Needed: the rear skin of a rover's welded hull, which carries the switch panel and takes the tow load. x is from the middle, y from midway between the axles, z from the ground, in mm.

- Fits between side walls 518 apart. Meets the floor at y 411, underside z 126, and the top frame at z 351.5, with its outer face at y 545.
- A tow bracket 8 thick and 110 wide is welded on under the tail. Its foot is 126 long, inclined 42°, and starts at y 444, z 131. Pull: 1,700 N, level, to the rear.
- A switch panel, 343 × 112, centred at z 287. The devices behind it reach 145.5 to each side, 36.5 down and 30.5 up from its middle. Its M5 screws, from the panel's middle: (±160, 0), (±135, ±48), (±45, ±48).
- Two range sensors with 22 mm barrels at x ±217.5, z 287.
- Rain and dust must stay out.
- Yearly need: 50.

The tow bracket decides where the folds go. Pulled in the middle of a wide 3 mm panel, the sheet would flex. I therefore fold it at z 126 and z 222, which makes the raked panel 144 mm long. The bracket's 126 mm foot then reaches almost from fold to fold, and hands its load to two stiff corners.

It is 3 mm 5052-H32, laser-cut and folded twice with a 3 mm inside radius, then welded in. No tool is needed for 50 a year.

The upright face has one window of 300 × 78 mm in place of a hole for each device. That clears the devices' nuts by 4.5 mm at the ends, 2.5 mm below and 8.5 mm above, and still leaves a band for the panel's gasket all round. Ten 6.4 mm holes in that band take clinch nuts for the panel's screws. The two sensors sit outside the panel in 22.5 mm holes of their own.

The model, in CadQuery:

```python
"""Tail."""

import cadquery as cq

HULL_X = 263
WALL_T, SHELL_T, SHELL_R = 4, 3, 3  # walls and top frame; floor, nose and tail, and their bend radius
INSIDE_X = HULL_X - WALL_T
FLOOR_Z = 126
TAIL_DECK_Z = 358
END_Y = 545
RAKE_Y = 438
FLOOR_Y = 411
CHIN_Z = 222
COVER_T = 4
GASKET_T = 2.5
DECK_W, SHOULDER_W, SEAM = 343, 90, 1
SHOULDER_X = DECK_W / 2 + SEAM + SHOULDER_W / 2
FRAME_DROP = COVER_T + GASKET_T
TAIL_LINE = [(FLOOR_Y, FLOOR_Z), (RAKE_Y, FLOOR_Z), (END_Y, CHIN_Z), (END_Y, TAIL_DECK_Z - FRAME_DROP)]
TAIL_PANEL_Z = 287
TAIL_WINDOW = (300, 78)
TAIL_SCREWS = [(-160, 0), (160, 0), *((x, z) for x in (-135, -45, 45, 135) for z in (-48, 48))]
PANEL_HOLE_D = 22.5
SONARS_AT = [(SHOULDER_X, 0), (-SHOULDER_X, 0)]  # in the tail, beside the panel
CLINCH = (6.4, 8.7, 2)  # M5: shank, body, height


def beside(line, distance):
    """The line that runs that far to the left of the given one."""
    ways = [(cq.Vector(*b) - cq.Vector(*a)).normalized() for a, b in zip(line, line[1:])]
    lefts = [cq.Vector(-w.y, w.x) for w in ways]
    mitres = [lefts[0], *((a + b) * (1 / (1 + a.dot(b))) for a, b in zip(lefts, lefts[1:])), lefts[-1]]
    return [(p[0] + m.x * distance, p[1] + m.y * distance) for p, m in zip(line, mitres)]


TAIL_FACE = cq.Plane(origin=(0, END_Y, TAIL_PANEL_Z), xDir=(-1, 0, 0), normal=(0, 1, 0))

tail_back = beside(TAIL_LINE, SHELL_T)
tail = cq.Workplane("YZ").polyline(TAIL_LINE + tail_back[::-1]).close().extrude(INSIDE_X, both=True)

# both bends turn up, so the inside of each is on the back of the line
for outside, inside in zip(TAIL_LINE[1:-1], tail_back[1:-1]):
    tail = tail.edges(cq.selectors.NearestToPointSelector((0, *inside))).fillet(SHELL_R)
    tail = tail.edges(cq.selectors.NearestToPointSelector((0, *outside))).fillet(SHELL_R + SHELL_T)

window = cq.Sketch().rect(*TAIL_WINDOW).vertices().fillet(8)
openings = (
    cq.Workplane(TAIL_FACE)
    .placeSketch(window)
    .extrude(-SHELL_T)
    .pushPoints(TAIL_SCREWS)
    .circle(CLINCH[0] / 2)
    .extrude(-SHELL_T)
    .pushPoints(SONARS_AT)
    .circle(PANEL_HOLE_D / 2)
    .extrude(-SHELL_T)
)

result = tail.cut(openings)
```
